The forearm of a lift arm hangs from a spindle, and this level piece holds the spindle. The spindle is 70 mm in diameter, comes down from above, and has a 16 mm thick collar, 136 × 72 mm, with an R4 fillet under it and four M12 screws on 88 × 44 mm, the long way along the arm. It brings 1.7 kN m of bending, which changes side as the forearm swings. Two gussets, 84 mm apart, are welded on top along the arm, and a 10 mm thick shelf behind. From the spindle's axis, a 14 mm brake pad passes down 55.5 mm ahead, and a stop peg with a 16 mm fitted shank sits 94 mm behind, struck sideways underneath with 9 kN. Users may want more stops on the same circle. Sixty a year.

A round plate suits a load that comes from every side. I take 20 mm S355, laser-cut to 215 mm, which holds the 188 mm circle of the stops. The four M12 threads run through the full 20 mm.

The spindle's fillet needs room, so the 70 mm bore has a 4.5 mm chamfer at its top edge. A sharp edge there would hold the collar off its seat, or cut into the place where the bending reverses.

Welding the gussets distorts the plate. The bore is therefore finished afterwards, and so are the six 16 mm holes on the stops' circle, which must fit closely because the peg's shank takes the blow in shear. All are machined from the underside. The collar's seat warps too, and would tilt the spindle, so it is then skimmed from above, between the gussets, square to the bore, and the chamfer is cut after that. The brake pad's 14 mm hole has a broken edge on top, where the pad goes in. Five of the 16 mm holes, at 60 degree steps from the peg's, are for further stops. M10 threads would be too weak there. The forearm can strike any stop with the same 9 kN, about 23.5 mm below the plate, which makes 210 N m; an M10 screw of class 8.8, drawn up with 30 kN, lets a 38 mm wide foot lift at about 150 N m. The same peg fits all six holes, and with its M16 thread drawn up with 60 kN, such a foot lifts only at about 330 N m.

The model, in CadQuery:

```python
"""Elbow disc."""

from math import cos, pi, sin
import cadquery as cq

BREAK = 0.5
COLLAR_R = 4  # the fillet under the spindle's bolted collar, where the bending reverses as the forearm swings
DRAG_BORE = 14
DISC_D, DISC_T, STOP_HOLES, STOP_PCD = 215, 20, 6, 188
COLLAR_SCREW = 12
COLLAR_PITCH = (88, 44)
ELBOW_LAND_D = 70
BRAKE_R = 55.5
PEG_THREAD = 16
# The first holds the stop peg; the others take the same peg, for further stops
PEG_HOLES = [(-STOP_PCD / 2 * cos(2 * pi * k / STOP_HOLES), STOP_PCD / 2 * sin(2 * pi * k / STOP_HOLES)) for k in range(STOP_HOLES)]

result = (
    cq.Workplane("XY")
    .circle(DISC_D / 2)
    .circle(ELBOW_LAND_D / 2)
    .extrude(DISC_T)
    .faces(">Z")
    .edges(cq.selectors.RadiusNthSelector(0))
    .chamfer(COLLAR_R + BREAK)
    .faces(">Z")
    .workplane(origin=(0, 0, 0))
    .rarray(*COLLAR_PITCH, 2, 2)
    .hole(COLLAR_SCREW)
    .faces("<Z")
    .workplane(origin=(0, 0, 0))
    .pushPoints(PEG_HOLES)
    .cskHole(PEG_THREAD, PEG_THREAD + 2 * BREAK, 90)
    .faces(">Z")
    .workplane(origin=(0, 0, 0))
    .pushPoints([(BRAKE_R, 0)])
    .cskHole(DRAG_BORE, DRAG_BORE + 2 * BREAK, 90)
)
```
